This is the lower half of a single-use petri dish. It holds 25 ml of gel or watery liquid, read through the floor. Heights are from the bench.

- Rim: 88 mm outside, at 14.5 mm.
- Lid: rests on the rim on four lugs, each 1.44 mm wide, crossing the whole rim. Its skirt is 90.4 mm inside with an R0.5 inner edge, and may arrive 1.5 mm off centre.
- Lid of the dish below: flat top with a ring 0.4 mm high, 85.8 mm inside at its root, flanks leaning 15 degrees. The dish must locate in it, yet lift off wet without suction.
- Load: 10 N down through the lugs.
- At least 7.5 mm of wall above the fill; a 70 mm circle free of marks, clear of the bench.
- Under 9.5 g; 4 to 55 °C; irradiated at 10 kGy.
- 50 million a year, at the lowest cost.

Clear, light and cheap at 50 million a year points to injection-moulded medical polystyrene, left uncoated.

Floor and wall are 0.8 mm, for about 8 g; 1.0 mm would pass 10 g. The wall has 2 degrees of draft. The rim's outer edge is R0.5, which with the skirt's own radius guides in a lid 1.5 mm off centre. That leaves a flat 0.19 mm wide, so the lugs press with 10 / (4 × 1.44 × 0.186) = 9.3 MPa, about a quarter of the strength.

Under the floor, a ring 85.2 mm outside at its root drops into the lid below with 0.46 mm a side. It is 0.6 mm high, so air passes over the lid's 0.4 mm ring and in through two 11.5 mm gaps. It also keeps the floor off the bench.

A sunk round mark in one gap stays outside the 70 mm circle. Three bead arcs inside the wall, 0.05 mm high, hold the moulding on its core.

The part in CadQuery (millimetres):

```python
"""Base."""

from math import asin, cos, radians, sin, tan
import cadquery as cq

BASE_D, BASE_H = 88, 14.5  # dish 90: outside at the rim, height with the ring
DRAFT, CORNER_R = 2, 0.6
WALL, INSIDE_R = 0.8, 0.4
LEAD_IN_R, EDGE_R = 0.5, 0.1
BASE_RING_D = 84
RING_W, RING_GAP = 1.2, 11.5
BASE_RING_H = 0.6
RING_FLANK, RING_R = 15, 0.15
MARK_D, MARK_INSET = 1.8, 1.4
MARK_DEPTH, MARK_DRAFT = 0.1, 45
BEAD_DROP = 2.3
BASE_BEADS, BASE_BEAD_ARC, BASE_BEAD_START = 3, 108, -24
BEAD_R, BEAD_H = 1.5, 0.05


def inner_r(d, h, z):
    """Radius inside the wall of a cup, z above its ring's crest."""
    return d / 2 - WALL - (h - z) * tan(radians(DRAFT))


def cup(d, h, ring_d, ring_h, outer_edge_r, inner_edge_r):
    """A drafted cup that stands on its stacking ring, the gate mark toward +X."""
    floor_z = ring_h + WALL
    corner = (inner_r(d, h, ring_h) + WALL, ring_h)
    inside = (inner_r(d, h, floor_z), floor_z)
    rim, mouth = (d / 2, h), (d / 2 - WALL, h)
    half_gap = asin((RING_GAP + RING_W) / ring_d)

    # Floor and wall
    profile = cq.Sketch().polygon(
        [(0, ring_h), corner, rim, mouth, inside, (0, floor_z), (0, ring_h)]
    )
    for point, radius in ((corner, CORNER_R), (inside, INSIDE_R), (rim, outer_edge_r), (mouth, inner_edge_r)):
        profile = (
            profile.reset()
            .vertices(cq.selectors.NearestToPointSelector((*point, 0)))
            .fillet(radius)
        )
    profile.reset()
    part = cq.Workplane("XZ").placeSketch(profile).revolve(360, (0, 0, 0), (0, 1, 0))

    # Stacking ring, in two arcs
    c, s = cos(half_gap), sin(half_gap)
    r, w = ring_d / 2, RING_W / 2
    arc = (
        cq.Workplane("XY", origin=(0, 0, ring_h))
        .moveTo((r + w) * c, (r + w) * s)
        .threePointArc((0, r + w), (-(r + w) * c, (r + w) * s))
        .threePointArc((-r * c - w * s, r * s - w * c), (-(r - w) * c, (r - w) * s))
        .threePointArc((0, r - w), ((r - w) * c, (r - w) * s))
        .threePointArc((r * c + w * s, r * s - w * c), ((r + w) * c, (r + w) * s))
        .close()
        .extrude(-ring_h, taper=RING_FLANK)
    )
    part = part.union(arc).union(arc.rotate((0, 0, 0), (0, 0, 1), 180))
    crests = part.faces("<Z").edges().vals()
    underside = part.faces("|Z").faces(">Z[1]").val()
    roots = [edge for wire in underside.innerWires() for edge in wire.Edges()]
    part = part.newObject(crests + roots).fillet(RING_R)

    # Gate mark
    mark = (
        cq.Workplane("XY", origin=(ring_d / 2 - MARK_INSET, 0, ring_h))
        .circle(MARK_D / 2)
        .extrude(MARK_DEPTH, taper=MARK_DRAFT)
    )
    return part.cut(mark)


def bead(d, h, arc):
    """The low bead inside a cup's wall, over an arc."""
    z = h - BEAD_DROP
    r = inner_r(d, h, z)
    profile = (
        cq.Sketch()
        .push([(r + BEAD_R - BEAD_H, z)])
        .circle(BEAD_R)
        .reset()
        .push([(r, z)])
        .rect(WALL / 2, BEAD_R, mode="i")
        .reset()
    )
    return cq.Workplane("XZ").placeSketch(profile).revolve(arc, (0, 0, 0), (0, 1, 0))


base = cup(BASE_D, BASE_H, BASE_RING_D, BASE_RING_H, LEAD_IN_R, EDGE_R)
base_bead = bead(BASE_D, BASE_H, BASE_BEAD_ARC)
for i in range(BASE_BEADS):
    angle = BASE_BEAD_START + i * 360 / BASE_BEADS
    base = base.union(base_bead.rotate((0, 0, 0), (0, 0, 1), angle))

result = base
```
